Fingers must be kept out of a chain drive that hangs under a roller conveyor. A motor plate, 250 mm wide and 5 mm thick, carries sprocket and shaft, which stand 41 mm out of its front. Heights are measured down from the conveyor's bed. The plate's top flange ends at 5 mm, the shaft is at 128 mm, and a lip along the plate's foot, its underside at 230 mm, reaches 54 mm forward. Four posts with M5 threads stand 55 mm out of the plate, 95 mm either side of the shaft, at 40 and 205 mm. The chain runs up from the shaft through the bed, its front 28 mm off the plate; for this the plate's top is cut out, flange and all, 154 mm wide and down to 24 mm. Fitters want to see chain and sprocket without taking the guard off. The conveyor's edge is 73 mm in front of the plate. Each machine has two such drives, so 300 a year.

Apart from the cut-out at its top, the motor plate already shuts the back, and its lip the bottom, so the guard has only a front and two sides. One strip of 2 mm DC01, bent twice, does that without a weld.

It is 256 mm wide outside, which leaves 1 mm between its sides and the plate. The sides run back 10 mm past the plate's rear face, so there is no straight way in for a finger there. The cut-out stays open from behind and needs a cover of its own. In height it covers from 7 to 235 mm below the bed: 2 mm under the top flange, and 5 mm past the lip. Where the flange is cut out, a slot of 7 mm stays open under the bed. The chain runs 27 mm behind it, and ISO 13857 asks for 20 mm.

The front rests on the four posts, 55 mm off the plate, and clears the shaft's end by 14 mm. Four 5.5 mm holes take its screws. A 130 × 90 mm window, centred 120 mm down, shows the sprocket and the chain above it; a polycarbonate pane is glued behind.

The model, in CadQuery:

```python
"""Chain box.

z runs up from the floor, and the conveyor's bed lies at 505. x points out of the motor plate's front, which lies at 1685; the shaft is at y = 0.
"""

import cadquery as cq

CLEAR = {3: 3.4, 4: 4.5, 5: 5.5, 6: 6.6, 8: 9, 10: 11, 12: 13.5}
SHEET = 2
BED_Z = 505
CHAIN_PITCH = 9.525
ROLLER_Z = 587
MOTOR_DROP = 22 * CHAIN_PITCH
MOTOR_PLATE = (250, 5)
MOTOR_X = 1680
BOX_X = 1742
BOX_Z = 275
BOX_WINDOW = (130, 90)
BOX_POSTS = (95, (300, 465))

MOTOR_Z = ROLLER_Z - MOTOR_DROP


def both(size):
    return -size, size


def block(x0, x1, half, radius):
    """A block as high as the box, with its upright edges at x1 rounded."""
    return (
        cq.Workplane("XY", origin=(x0, 0, BOX_Z - 5))
        .box(x1 - x0, 2 * half, BED_Z - BOX_Z - 2, centered=(False, True, False))
        .edges("|Z and >X")
        .fillet(radius)
    )


half, back = MOTOR_PLATE[0] / 2 + SHEET + 1, MOTOR_X - 10
sheet = block(back, BOX_X, half, 2 * SHEET).cut(block(back, BOX_X - SHEET, half - SHEET, SHEET))

window = (
    cq.Workplane("YZ", origin=(BOX_X - SHEET, 0, MOTOR_Z + 8))
    .rect(*BOX_WINDOW)
    .extrude(SHEET)
    .edges("|X")
    .fillet(5)
)

post_holes = (
    cq.Workplane("YZ", origin=(BOX_X - SHEET, 0, 0))
    .pushPoints([(y, z) for y in both(BOX_POSTS[0]) for z in BOX_POSTS[1]])
    .circle(CLEAR[5] / 2)
    .extrude(SHEET)
)

result = sheet.cut(window).cut(post_holes)
```
